- Moving half of a prosthetic knee: it links the thigh to a hydraulic damper and turns 120°.
- Datum: knee axis along x, leg straight; y rear, z up. Angles run from the rear horizontal upward.
- Fork: 57 mm between its ears, with a 1 mm washer each side.
- Bearings: two sealed needle bearings, 18 mm outside, 16 mm long, on a 12 mm axle.
- Damper eye: 13 mm wide, 9 mm radius, on a 10 × 40 mm pin, 26 mm from the axis at 38°. Force up to 5.6 kN.
- Stop pin in the fork: 8 mm, at 21 mm radius and 235°. A rubber bumper 14 mm long cushions each end of the pin at full extension.
- Angle sensor: ring magnet 25 × 2.5 mm in the −x face, with a flat 11.5 mm from its centre, magnetised across toward the flat. A Hall sensor in the fork's −x ear reads it, 11.5 mm under the axis.
- Thigh coupling: flat flange on top at z = 27, 18 mm pilot 3 mm high, four M5 screws at x = ±21, y = ±10. Carries 2,000 N.
- Yearly number: 800.

Everything here depends on parallel bores in one stiff block, so the head is milled from 7075. It is 54.8 mm wide, which leaves 0.2 mm in the fork with both washers in.

The body is a 29 mm radius drum that swells round the damper pin, where about 6 mm of metal surrounds the bore. A slot 13.2 mm wide takes the eye. The pin has 13.4 mm of seat on each side, so 5.6 kN presses with 21 MPa. The bearings sit 32 mm apart between centres, clear of the slot, and carry 2.8 kN each.

The stop pin runs in an arc slot 9 mm wide right through the head, and the slot's ends limit the bend. At both faces the slot continues 16 mm deep past the extension end, as a pocket for the bumpers.

The magnet's seat has a flat at 60°, half the range, so the magnet cannot turn. M5 threads are 12.5 mm deep.

CAD program (CadQuery, mm):

```python
"""Knee head."""

import math
import cadquery as cq

DOWN = (0, 0, -1)
RIGHT = (1, 0, 0)
LEFT = (-1, 0, 0)
SIDES = (-1, 1)  # the outer side of the leg, then the inner side
PITCH = {2: 0.4, 2.5: 0.45, 3: 0.5, 4: 0.7, 5: 0.8, 6: 1, 8: 1.25}  # ISO metric coarse
LEAD = 0.4  # chamfer at the mouth of a seat
TIGHT = 0.03


def polar(radius, angle):
    return radius * math.cos(math.radians(angle)), radius * math.sin(math.radians(angle))


FLEXION = 120
CRANK, CRANK_ANGLE = 26, 38  # damper pin from the knee axis, and above the rear horizontal on a straight leg
DRUM_R, HEAD_W, HEAD_TOP, HEAD_NOSE, NOSE_R = 29, 54.8, 27, 20, 3
HEAD_LINES, LINE_W, LINE_DEPTH = (-23, -17.5, 0, 17.5, 23), 1, 0.6
MARK_D, MARK_L = 3, 10  # notch across the outer lines that faces forward when seated
DAMPER_PIN = polar(CRANK, CRANK_ANGLE)
DAMPER_PIN_D = 10
EYE_SLOT_W, EYE_SLOT_FLOOR, ROD_WAY_FLOOR, ROD_WAY_TOP = 13.2, 10.3, 6.5, -19  # the rim is cut back from the rod
SADDLE_PILOT_D = 18
SADDLE_PILOT_H = 3
SADDLE_SCREW = 5
SADDLE_THREAD = 12.5
SADDLE_SCREWS = [(s * 21, t * 10) for s in SIDES for t in SIDES]
BEARING_OD = 18
MAGNET_OD = 25
MAGNET_FLAT = 11.5
MAGNET_PLAY = 0.1
MAGNET_SEAT = 2.8
MAGNET_ANGLE = FLEXION / 2  # of the flat and its pole: at half flexion both poles lie level, and the Hall sensor under the axis stands midway between them
STOP_RADIUS = 21
STOP_ANGLE = 235
STOP_D = 8
TRACK_W = 9
BUMPER_T = 4.5
BUMPER_POCKET = 16
OVERTRAVEL = 3
BUMPER_OFFSET = BUMPER_T + (STOP_D - TRACK_W) / 2  # its centre from the pin's
BUMPER_ANGLE, TRACK_PLAY = STOP_ANGLE - 2 * math.degrees(math.asin(BUMPER_OFFSET / 2 / STOP_RADIUS)), math.degrees((TRACK_W - STOP_D) / 2 / STOP_RADIUS)
TRACK_START, TRACK_END = STOP_ANGLE - OVERTRAVEL + TRACK_PLAY, STOP_ANGLE + FLEXION - TRACK_PLAY
LIGHTENING, LIGHTENING_D = polar(20, 172), 12


def band_round(plane, circles):
    """The outline of a band stretched anticlockwise round circles (x, y, radius), drawn on a workplane."""
    turns = [math.atan2(b[1] - a[1], b[0] - a[0]) - math.acos((a[2] - b[2]) / math.dist(a[:2], b[:2])) for a, b in zip(circles, circles[1:] + circles[:1])]
    rim = lambda c, t: (c[0] + c[2] * math.cos(t), c[1] + c[2] * math.sin(t))
    band = plane.moveTo(*rim(circles[0], turns[-1]))
    for k, circle in enumerate(circles):
        enter, leave = turns[k - 1], turns[k]
        band = band.threePointArc(rim(circle, enter + (leave - enter) % math.tau / 2), rim(circle, leave))
        band = band.lineTo(*rim(circles[(k + 1) % len(circles)], leave))
    return band.close()


def hole(body, places, along, d, depth, lead=0):
    for at in places:
        start, axis = cq.Vector(*at), cq.Vector(*along)
        body = body.cut(cq.Workplane(obj=cq.Solid.makeCylinder(d / 2, depth, start, axis)))
        if lead:
            body = body.cut(cq.Workplane(obj=cq.Solid.makeCone(d / 2 + lead, d / 2, lead, start, axis)))
    return body


def pilot(d, depth, pitch=None):
    """Diameter and depth of the drill for a blind thread."""
    pitch = pitch or PITCH[d]
    return round(d - pitch, 2), round(depth + 1.6 * pitch, 1)


def tapped(body, places, along, d, depth, pitch=None):
    body = hole(body, places, along, d, depth)
    return hole(body, places, along, *pilot(d, depth, pitch))


HEAD_CIRCLES = [(0, 0, DRUM_R), (*DAMPER_PIN, HEAD_TOP - DAMPER_PIN[1]), (NOSE_R - HEAD_NOSE, HEAD_TOP - NOSE_R, NOSE_R)]


def arc_slot(plane, radius, angles, width):
    start, end = angles
    middle = (start + end) / 2
    inner, outer = radius - width / 2, radius + width / 2
    return (
        plane.moveTo(*polar(outer, start))
        .threePointArc(polar(outer, middle), polar(outer, end))
        .tangentArcPoint(polar(inner, end), relative=False)
        .threePointArc(polar(inner, middle), polar(inner, start))
        .tangentArcPoint(polar(outer, start), relative=False)
        .close()
    )


def flatted(plane, d, flat):
    """A disc with a flat on its +x side."""
    half = math.sqrt(d**2 / 4 - flat**2)
    return plane.moveTo(flat, -half).lineTo(flat, half).threePointArc((-d / 2, 0), (flat, -half)).close()


half = HEAD_W / 2


def across(x):
    """A workplane square to the knee axis."""
    return cq.Workplane("YZ", origin=(x, 0, 0))


head = band_round(across(0), HEAD_CIRCLES).extrude(half, both=True)
for x in HEAD_LINES:
    line = across(x - LINE_W / 2).circle(2 * DRUM_R)
    head = head.cut(band_round(line, [(y, z, r - LINE_DEPTH) for y, z, r in HEAD_CIRCLES]).extrude(LINE_W))

eye_slot = cq.Workplane("XY").box(EYE_SLOT_W, 2 * DRUM_R, 4 * DRUM_R).translate((0, EYE_SLOT_FLOOR + DRUM_R, 0))
rod_way = (
    cq.Workplane("XY", origin=(0, ROD_WAY_FLOOR, -2 * DRUM_R))
    .box(EYE_SLOT_W, DRUM_R, 2 * DRUM_R + ROD_WAY_TOP, centered=(True, False, False))
    .edges("|Y and >Z")
    .fillet(4.5)
)
head = head.cut(eye_slot).cut(rod_way)
head = hole(head, [(-half, *LIGHTENING)], RIGHT, LIGHTENING_D, HEAD_W)

head = head.cut(arc_slot(across(0), STOP_RADIUS, (TRACK_START, TRACK_END), TRACK_W).extrude(half, both=True))
for s in SIDES:
    bumper_seat = arc_slot(across(s * half), STOP_RADIUS, (BUMPER_ANGLE, STOP_ANGLE + 10), TRACK_W)
    head = head.cut(bumper_seat.extrude(-s * BUMPER_POCKET))
    head = hole(head, [(s * half, 0, LINE_DEPTH - DRUM_R - MARK_D / 2)], (-s, 0, 0), MARK_D, MARK_L)

magnet_plane = across(-half).transformed(rotate=(0, 0, MAGNET_ANGLE))
head = head.cut(flatted(magnet_plane, MAGNET_OD + 2 * MAGNET_PLAY, MAGNET_FLAT + MAGNET_PLAY).extrude(MAGNET_SEAT))
head = hole(head, [(MAGNET_SEAT - half, 0, 0)], RIGHT, BEARING_OD - TIGHT, HEAD_W, LEAD)
head = hole(head, [(half, 0, 0)], LEFT, BEARING_OD - TIGHT, 1, LEAD)
head = hole(head, [(-half, *DAMPER_PIN)], RIGHT, DAMPER_PIN_D - TIGHT, HEAD_W, LEAD)
head = hole(head, [(0, 0, HEAD_TOP)], DOWN, SADDLE_PILOT_D, SADDLE_PILOT_H + 0.5, LEAD)
head = tapped(head, [(x, y, HEAD_TOP) for x, y in SADDLE_SCREWS], DOWN, SADDLE_SCREW, SADDLE_THREAD)

result = head
```
